Design the front end piece of a 750 W servo motor. It bolts the motor to a machine and holds the front bearing. Datum: mounting face and shaft axis, distances rearward; x to the right and y up, seen from behind.

- Machine: 80 mm square face, 70 h7 pilot 3 mm high, four M6 screws on a 90 mm circle at 45°, heads 10 mm across on the motor's side.
- Bearing: 47 mm outside, from 3.2 to 15.2 mm, free to slide. Ahead of it lie a 2.2 mm wave washer and a 0.5 mm shim.
- Shaft: 25 mm, turning, must not touch.
- Motor body: flat face at 11 mm with a 54 H8 socket 4.7 mm deep.
- Four M4 bolts from behind at (±20.9, ±34.7), tips at 3.5 mm, up to 3.2 kN each.
- A 2 mm dowel at (37, -10), 3 mm proud toward the body.
- Loads: 606 N across the bearing, 7.2 N m about the axis.
- 50,000 a year.

One piece has to centre machine, bearing and body on the same axis. At 50,000 a year an A380 die casting gives the bulk, and turning gives the fits.

The bearing seat is 47 H7 and starts 0.5 mm behind the mounting face, which leaves a 3.5 mm floor under shim and washer. The boss round it is 53.97 mm outside, so its wall is 3.5 mm. It ends at 15.4 mm, 0.3 mm short of the socket's floor, so the flat faces meet first. The shaft hole is 26 mm, 0.5 mm clear all round.

Between boss and rim a pocket with eight ribs keeps most of the floor at 3.5 mm, which suits casting. The corners are 7.5 mm thick and open behind for the M6 heads. The M4 threads run through the full 11 mm, so each bolt engages about 7 mm. The dowel is pressed into a reamed hole 5 mm deep.

The part in build123d (millimetres):

```python
"""Front flange."""

import functools
import math
from build123d import *

FLANGE, FLANGE_R, FLANGE_T = 80, 7, 7.5
PILOT_D, PILOT_H, PILOT_FIT = 70, 3, 0.015
MOUNT_PCD, MOUNT_D = 90, 6.6
TIE_PCD, TIE_ANGLE = 81, 59
SHAFT_HOLE = 26
FRONT_FLOOR, FRONT_REGISTER, FRONT_BOSS_END = 0.5, 54, 15.4
POCKET_R, POCKET_STEP_R, POCKET_FLOOR, RIB, RIBS = 35.5, 33, 3.5, 2.5, 8
REGISTER_PLAY, LEAD_IN = 0.03, 0.5
DOWEL = 2
DOWEL_IN = 5
DOWEL_DRILL = 1.8
DOWEL_DRILLED = 5.6
BODY_DOWEL = (37, -10)  # clocks the flange to the motor body
STOCK, DRAFT, CORE_DRAFT, CAST_R = 0.6, 1.3, 2.5, 0.8  # what the die castings have before they are machined
BODY_AT = 11
BODY_W = 80.5
BODY_H = 80
LOBE_X, RELIEF, SIDE_CORNER, CORNER_R, RELIEF_R = 25, (26.3, 27.3), (39.2, 21.5), 1.2, 5
FRONT_BEARING = (25, 47, 12, 32)
M4 = 4
M4_CORE = 3.3


def polar(radius, angle):
    return radius * math.cos(math.radians(angle)), radius * math.sin(math.radians(angle))


def four(x, y):
    return [(x, y), (-x, y), (-x, -y), (x, -y)]


TIES = four(*polar(TIE_PCD / 2, TIE_ANGLE))
MOUNTS = four(*polar(MOUNT_PCD / 2, 45))


def level(z):
    return Plane.XY.offset(z)


def outline(grow=0.0, top=BODY_H / 2, corner=CORNER_R):
    """The motor body's section, which the flange's rear follows: flat top and bottom, crowned sides, four reliefs."""
    with BuildSketch() as section:
        with BuildLine():
            upper = [SIDE_CORNER, RELIEF, (LOBE_X, top - grow)]
            Polyline(*upper, *[(-x, y) for x, y in upper[::-1]])
            mirror(about=Plane.XZ)
            for side in (1, -1):
                ThreePointArc((side * SIDE_CORNER[0], SIDE_CORNER[1]), (side * BODY_W / 2, 0), (side * SIDE_CORNER[0], -SIDE_CORNER[1]))
        make_face()
        if grow:
            offset(amount=grow, kind=Kind.INTERSECTION)
        by_radius = section.vertices().sort_by(lambda v: math.hypot(v.X, v.Y))
        fillet(by_radius[:4], RELIEF_R - grow)
        fillet([v for v in section.vertices() if min((Vector(v) - Vector(c)).length for c in by_radius[4:]) < 0.01], corner)
    return section.sketch


def spun(points):
    """A half section through (radius, z), ready to be revolved about Z."""
    with BuildSketch(Plane.XZ) as half:
        with BuildLine():
            Polyline(*points, close=True)
        make_face()
    return half.sketch


def rounds(places, d, z):
    with BuildSketch(level(z)) as circles:
        with Locations(*places):
            Circle(d / 2)
    return circles.sketch


def drafted(sketch, height, angle):
    """A prism on the sketch that narrows by its draft as it rises."""
    with BuildPart() as prism:
        extrude(sketch, height, dir=(0, 0, 1))
        ends = prism.faces().filter_by(Plane.XY).sort_by(Axis.Z)
        draft(prism.faces() - ends, level(ends[0].center().Z), angle)
    return prism.part


def dowel_holes(places, z, way=-1, d=DOWEL, drill=DOWEL_DRILL):
    """Reamed holes that go in from the level z, with the rest of the drilled hole under them."""
    with BuildPart() as holes:
        extrude(rounds(places, d, z), way * DOWEL_IN)
        extrude(rounds(places, drill, z), way * DOWEL_DRILLED)
    return holes.part


@functools.cache
def flange_casting():
    """The front flange as it leaves the die; the parting lies in the stock of the mounting face."""
    seat, boss, top = FRONT_BEARING[1] / 2, FRONT_REGISTER / 2, FRONT_BOSS_END + STOCK
    with BuildPart() as casting:
        with BuildSketch(level(-STOCK)):
            Rectangle(2 * FLANGE, 2 * FLANGE)
        extrude(amount=FLANGE_T + STOCK)
        add(drafted(level(FLANGE_T) * outline(0.1, FLANGE / 2 + 1), BODY_AT + STOCK - FLANGE_T, DRAFT))
        with BuildSketch(level(-STOCK)):
            RectangleRounded(FLANGE, FLANGE, FLANGE_R)
        extrude(amount=top, taper=DRAFT, mode=Mode.INTERSECT)
        extrude(rounds([(0, 0)], PILOT_D + 2 * STOCK, -STOCK), STOCK - PILOT_H, taper=CORE_DRAFT)
        fillet(casting.faces().filter_by(Plane.XY).sort_by(Axis.Z)[1].inner_wires()[0].edges(), CAST_R)
        revolve(spun([(0, BODY_AT), (boss + 0.6, BODY_AT), (boss + 0.4, top), (0, top)]))
        # the pocket between bearing boss and wall, and its ribs
        pocket = [(boss + 0.5, BODY_AT + 2), (boss + 1, FRONT_FLOOR), (POCKET_STEP_R - 0.2, FRONT_FLOOR), (POCKET_STEP_R, POCKET_FLOOR),
                  (POCKET_R - 0.5, POCKET_FLOOR), (POCKET_R, BODY_AT + 2)]
        with BuildSketch(Plane.XZ) as section:
            with BuildLine():
                Polyline(*pocket, close=True)
            make_face()
            fillet(section.vertices().filter_by_position(Axis.Y, 0, BODY_AT), CAST_R + 0.2)
        revolve(mode=Mode.SUBTRACT)
        with BuildSketch():
            with PolarLocations((boss + POCKET_R) / 2, RIBS):
                Rectangle(POCKET_R - boss + 1.5, RIB + 0.6)
        extrude(amount=FLANGE_T + 1, taper=CORE_DRAFT)
        fillet(casting.edges(Select.NEW), CAST_R)
        # cored seat and holes
        floor, hole = FRONT_FLOOR + STOCK, SHAFT_HOLE / 2 - STOCK
        revolve(spun([(0, -PILOT_H), (hole - 0.2, -PILOT_H), (hole + 0.1, floor), (seat - 1.6, floor), (seat - 0.8, floor + 0.8), (seat - 0.25, top), (0, top)]), mode=Mode.SUBTRACT)
        extrude(rounds(MOUNTS, MOUNT_D - STOCK, FLANGE_T), -FLANGE_T - STOCK, taper=CORE_DRAFT, mode=Mode.SUBTRACT)
        extrude(rounds(TIES, M4_CORE - 0.2, BODY_AT + STOCK), -FLANGE_T, taper=2, mode=Mode.SUBTRACT)
    return casting.part


pilot, register, seat, hole = (PILOT_D - PILOT_FIT) / 2, (FRONT_REGISTER - REGISTER_PLAY) / 2, FRONT_BEARING[1] / 2, SHAFT_HOLE / 2
end, c = FRONT_BOSS_END, LEAD_IN
with BuildPart() as flange:
    add(flange_casting())
    # mounting face and pilot
    revolve(spun([(FLANGE, 0), (pilot, 0), (pilot, c - PILOT_H), (pilot - c, -PILOT_H), (FLANGE, -PILOT_H - 1)]), mode=Mode.SUBTRACT)
    # rear face, register, bearing seat and shaft hole
    revolve(spun([(FLANGE, BODY_AT), (register, BODY_AT), (register, end - c), (register - c, end), (seat + c, end), (seat, end - c), (seat, FRONT_FLOOR),
                  (hole, FRONT_FLOOR), (hole, -PILOT_H), (0, -PILOT_H), (0, end + 2), (FLANGE, end + 2)]), mode=Mode.SUBTRACT)
    with Locations(*MOUNTS):
        Hole(MOUNT_D / 2)
    with Locations(level(BODY_AT)), Locations(*TIES):
        CounterSinkHole(M4 / 2, M4 / 2 + 0.3, counter_sink_angle=90)
    add(dowel_holes([BODY_DOWEL], BODY_AT), mode=Mode.SUBTRACT)

result = flange.part
```
